- Job: the plate that joins two track modules of a pipe crawler and carries its camera body.
- Datum: vehicle centreline (x) and track middle (y, positive to the rear).
- Tracks: flat pads below from y -26 to 49.5, with M4 tapped holes at x ±37.8, y -13.3 and 37.5. Washers are 9 mm across.
- Camera saddle on top: 34 mm wide, y -20 to 13, held by M4 screws from below at x 0, y -13.5 and 8.
- Chock: an M5 bolt screws 5 mm into the plate at x 36.5, y 4.
- Lead clamp below: two M3 screws into the plate at x ±14, y 44.
- Two tow eyes of 4 mm rod, feet at x ±26, y 40 and x ±17.5, y 54.7.
- Room: belts run beyond x ±48.8; the camera fork sweeps ahead of y -39.5.
- Loads: 160 N on top; 200 N rearwards on one eye.
- Dirty water; 30 a year.

The load hardly matters. With 160 N in the middle of a 75.6 mm span, a 6 mm plate sees about 7 MPa. The thickness comes from the threads: the chock's M5 bolt needs 5 mm of engagement.

Stainless steel 316 takes the dirty water uncoated and lets the tow eyes be welded into 4.2 mm holes. At 30 a year the outline is laser cut, and the small holes are drilled in a jig.

The plate is 85 mm wide, so each 9 mm washer lies wholly on it with 0.2 mm to spare, and the belts stay 6.3 mm away. Behind the tracks' pads it narrows to a 46 mm tail that ends at y 61. The tail is there for the rear feet of the eyes and leaves 3.4 mm of metal beside their holes. The front edge at y -25 covers the saddle and stays clear of the fork. Corners have a 3 mm radius, and tumbling breaks the edges.

The model, in build123d:

```python
"""Deck."""

import math
from build123d import *

CLEAR = {1.6: 1.8, 2: 2.4, 2.5: 2.9, 3: 3.4, 4: 4.5, 5: 5.5}
TRACK_X = 61.5
PAD_HOLE_X, PAD_HOLE_Y = 23.7, (-13.3, 37.5)  # 2 inch centres
DECK_W, DECK_FRONT, DECK_REAR, DECK_T, DECK_R = 85, -25, 50, 6, 3
TAIL_W, TAIL_END = 46, 61  # under the camera body
DECK_SCREWS = [(side * (TRACK_X - PAD_HOLE_X), y) for side in (-1, 1) for y in PAD_HOLE_Y]
EYE_D = 4
EYE_R = 8.5
EYE_FRONT = (26, 40)
EYE_TURN = 30
SADDLE_SCREW_Y = (-13.5, 8)
BOLT_X = 36.5
BOLT_Y = 4
CLAMP_Y = 44
CLAMP_SCREWS = [(-14, 0), (14, 0)]
TOP = (Align.CENTER, Align.CENTER, Align.MAX)


def polar(radius, angle):
    return radius * math.cos(math.radians(angle)), radius * math.sin(math.radians(angle))


EYE_REAR = (EYE_FRONT[0] - polar(2 * EYE_R, EYE_TURN)[1], EYE_FRONT[1] + polar(2 * EYE_R, EYE_TURN)[0])


def on_z(z, spots, way=1):
    return [Pos(x, y, z) * Rot(90 - 90 * way, 0, 0) for x, y in spots]


def bored(sites, d, depth, lead=0):
    with Locations(*sites):
        Cylinder(d / 2, depth, align=TOP, mode=Mode.SUBTRACT)
        if lead:
            Cone(d / 2, d / 2 + lead, lead, align=TOP, mode=Mode.SUBTRACT)


with BuildPart() as deck:
    with BuildSketch() as outline:
        with Locations((0, DECK_FRONT)):
            Rectangle(DECK_W, DECK_REAR - DECK_FRONT, align=(Align.CENTER, Align.MIN))
            Rectangle(TAIL_W, TAIL_END - DECK_FRONT, align=(Align.CENTER, Align.MIN))
        fillet(outline.vertices(), DECK_R)
    extrude(amount=DECK_T)
    bored(on_z(DECK_T, DECK_SCREWS + [(0, y) for y in SADDLE_SCREW_Y]), CLEAR[4], DECK_T)
    bored(on_z(DECK_T, [(side * x, y) for x, y in (EYE_FRONT, EYE_REAR) for side in (-1, 1)]), EYE_D + 0.2, DECK_T)
    bored(on_z(DECK_T, [(BOLT_X, BOLT_Y)]), 5, DECK_T)
    bored(on_z(DECK_T, [(x, CLAMP_Y) for x, _ in CLAMP_SCREWS]), 3, DECK_T)

result = deck.part
```
